Between two equal pinions in a robot's wrist, an idler has to carry the drive across. Each pinion has 25 teeth of module 2, and their axes lie 69 mm to either side of the idler's.

Heights count from the housing's machined face. The pinions' teeth stand from 6 to 18 mm. The idler turns on a fixed pin: shoulder at 6 mm, then a 20 mm journal for a sealed ball bearing of 20 × 42 × 12. A washer, 24 mm across and 2 thick, holds the bearing's inner ring from 18 mm on.

The pinions pass up to 15 N m and run at up to 2,970 rpm in both directions. The load on the bearing stands still while its outer ring turns. It all runs in grease under a cover. Yearly need: 1,500.

A centre distance of 69 mm with 25-tooth pinions gives 44 teeth. They are 14 mm wide, from 6 to 20 mm, and cover the pinions' 12 mm.

Each mesh carries 15 N m / 25 mm = 600 N, and both push the idler the same way, so its bearing sees about 1.2 kN. Since the outer ring turns under that load, it would creep in a loose seat. The bore is therefore 41.99 mm, a light press fit.

A 2 mm lip with a 37 mm opening stops the bearing at the outer side and leaves room for the pin's washer. On the other side a circlip shuts it in. Its groove needs steel beyond the teeth, so a hub 56 mm across reaches back to 1 mm from the housing and keeps 5.7 mm of wall outside the groove.

Every tooth is bent both ways in each turn, at 7.8 m/s. The idler is turned and hobbed from 16MnCr5, case-hardened, and ground in the bore. Hardening warps the teeth a little, so their flanks are then honed to ISO 1328 grade 6.

The model, in CadQuery:

```python
"""Side idler. Z runs along its axis, away from the housing, whose machined face lies at z = 96."""

import math
import cadquery as cq


def polar(r, angle):
    return r * math.cos(math.radians(angle)), r * math.sin(math.radians(angle))


CHAMFER = 0.5
TIGHT = 0.01
BEARING_OUTSIDE = 42  # 6004
CLIP_GROOVE, CLIP_SLOT = 44.5, 1.85  # DIN 472; groove and slot: its groove's diameter and width
BACKLASH = 0.12
MODULE, TEETH, GEAR_START, GEAR_END = 2, 44, 102, 116
BLANK_START = 97
HUB_D, BLANK_D = 56, 92
SEAT_D, SEAT_END = BEARING_OUTSIDE - TIGHT, 114
BORE_D = 37


def half_gap(r, pitch_r, module, backlash=BACKLASH):
    """Half the angle between two 20 degree involute teeth at a radius."""
    def involute(at):
        angle = math.acos(min(1, pitch_r * math.cos(math.radians(20)) / at))
        return math.tan(angle) - angle

    return math.degrees((math.pi / 2 * module + backlash) / 2 / pitch_r + involute(r) - involute(pitch_r))


# turned blank, with a lead-in on each square outer corner
blank = (
    cq.Workplane("XZ")
    .polyline([
        (HUB_D / 2, BLANK_START),
        (HUB_D / 2, GEAR_START),
        (BLANK_D / 2, GEAR_START),
        (BLANK_D / 2, GEAR_END),
        (BORE_D / 2, GEAR_END),
        (BORE_D / 2, SEAT_END),
        (SEAT_D / 2, SEAT_END),
        (SEAT_D / 2, BLANK_START),
    ])
    .close()
    .revolve(360, (0, 0, 0), (0, 1, 0))
    .edges("%CIRCLE")
    .filter(lambda e: e.Center().z < BLANK_START + 0.1 or e.radius() > BLANK_D / 2 - 0.1 or e.radius() < BORE_D / 2 + 0.1)
    .chamfer(CHAMFER)
)

# gap between two teeth
pitch_r = MODULE * TEETH / 2
flank = [polar(r, half_gap(r, pitch_r, MODULE)) for r in (pitch_r + k * MODULE for k in (-1.25, -0.1, 1.05))]
other = [(x, -y) for x, y in flank]
gap = (
    cq.Workplane("XY", origin=(0, 0, GEAR_START - 1))
    .moveTo(*flank[0])
    .threePointArc(flank[1], flank[2])
    .lineTo(flank[2][0] + 1, flank[2][1])
    .lineTo(other[2][0] + 1, other[2][1])
    .lineTo(*other[2])
    .threePointArc(other[1], other[0])
    .close()
    .extrude(GEAR_END - GEAR_START + 2)
    .edges("|Z").edges("<X")
    .fillet((0.25 + 4 / TEETH) * MODULE)
)
gaps = (
    cq.Workplane("XY")
    .polarArray(0, 0, 360, TEETH)
    .eachpoint(lambda loc: gap.val().moved(loc))
)

# circlip groove
groove = (
    cq.Workplane("XY", origin=(0, 0, GEAR_START - CLIP_SLOT))
    .circle(CLIP_GROOVE / 2)
    .extrude(CLIP_SLOT)
)

result = blank.cut(gaps).cut(groove)
```
